Hold a ball bearing's outer ring in the tip of a robot's forearm. The bearing slides in from the front, and nothing else keeps it there.

From the bearing's front face (x = 0) the 47 mm bore runs on for 34 mm to the forearm's end. There the wrist is bolted on, and leaves a round space 70 mm across and 4 mm deep in front of that end. The wrist's face that ends this space has a 62 mm hole in its middle.

The bearing is 30 × 47 × 9; its outer ring is solid down to about 41.6 mm. On the shaft sit a clip whose ears sweep 38 mm, and a turning sleeve of 36 mm. Neither may touch.

Lengthwise load is about 100 N, from the shaft's weight and jolts. Grease all round. When the wrist is off, the piece should come out by hand. One per arm, 400 a year.

At 100 N, strength decides nothing, so this is a light bush turned from 6061-T6 aluminium tube.

The bore has little freedom. It must clear the clip's ears at 38 mm and still press on the outer ring alone, which begins at 41.6. I take 42 mm: 2 mm clear of the ears, and a full land on the ring. Outside it is 46.95, so it slides into the bearing's bore. The wall is then 2.5 mm, and the load is 0.3 MPa.

A flange 68 mm across and 3.8 thick lies in the space in front of the forearm. The wrist shuts it in, so no screw or clip is needed, and the remaining 0.2 mm lets the wrist seat on its own joint face. With the wrist off, the flange is also what the fitter grips.

The model, in build123d:

```python
"""Neck spacer. It lies along Z, with the wrist toward +Z; the bearing's front face, x = 0 in the brief, is at z = 810."""

from build123d import *

EDGE = 0.5
PLAY = 0.05


def machine(features):
    """Cuts the features, one after the other, from the part that is being built."""
    for feature in features:
        add(feature.solids(), mode=Mode.SUBTRACT, clean=False)


def stepped(steps, inside=False, edge=EDGE):
    """The line (radius, z) along steps of (diameter, from, to), with every open edge chamfered. A cone joins two steps that stand apart."""
    sign, line = -1 if inside else 1, []
    for k, (d, start, end) in enumerate(steps):
        r, back = d / 2, d / 2 - sign * edge
        open_start = d and edge and (k == 0 or steps[k - 1][2] == start and sign * (d - steps[k - 1][0]) > 4.1 * edge)
        open_end = d and edge and (k == len(steps) - 1 or steps[k + 1][1] == end and sign * (d - steps[k + 1][0]) > 4.1 * edge)
        line += [(back, start), (r, start + edge)] if open_start else [(r, start)]
        line += [(r, end - edge), (back, end)] if open_end else [(r, end)]
    return line


def half_section(outside, inside=(), edge=EDGE):
    """The face that is revolved about Z to give a turned piece; an inside step of diameter 0 is a web."""
    bore = stepped(inside or [(0, outside[0][1], outside[-1][2])], True, edge)
    return Face(Wire.make_polygon([(r, 0, z) for r, z in stepped(outside, False, edge) + bore[::-1]]))


FOREARM_TIP = 840
TIP_PILOT = 70
TIP_PILOT_DEPTH = 8
TUBE_BEARING = 801
TIP_BEARING = 30, 47, 9
SHAFT_WAY, SPACER_ENDS = 44, (TUBE_BEARING + TIP_BEARING[2], FOREARM_TIP + TIP_PILOT_DEPTH - 0.2)
NECK_SPACER = [(TIP_BEARING[1] - PLAY, SPACER_ENDS[0], FOREARM_TIP + 4), (TIP_PILOT - 2, FOREARM_TIP + 4, SPACER_ENDS[1])], [(SHAFT_WAY - 2, *SPACER_ENDS)]
steps = NECK_SPACER
keys = ()
cuts = ()

with BuildPart() as part:
    revolve(half_section(*steps), Axis.Z)
    for key in keys:
        add(key.solid(), mode=Mode.SUBTRACT)
    machine(cuts)

result = part.part
```
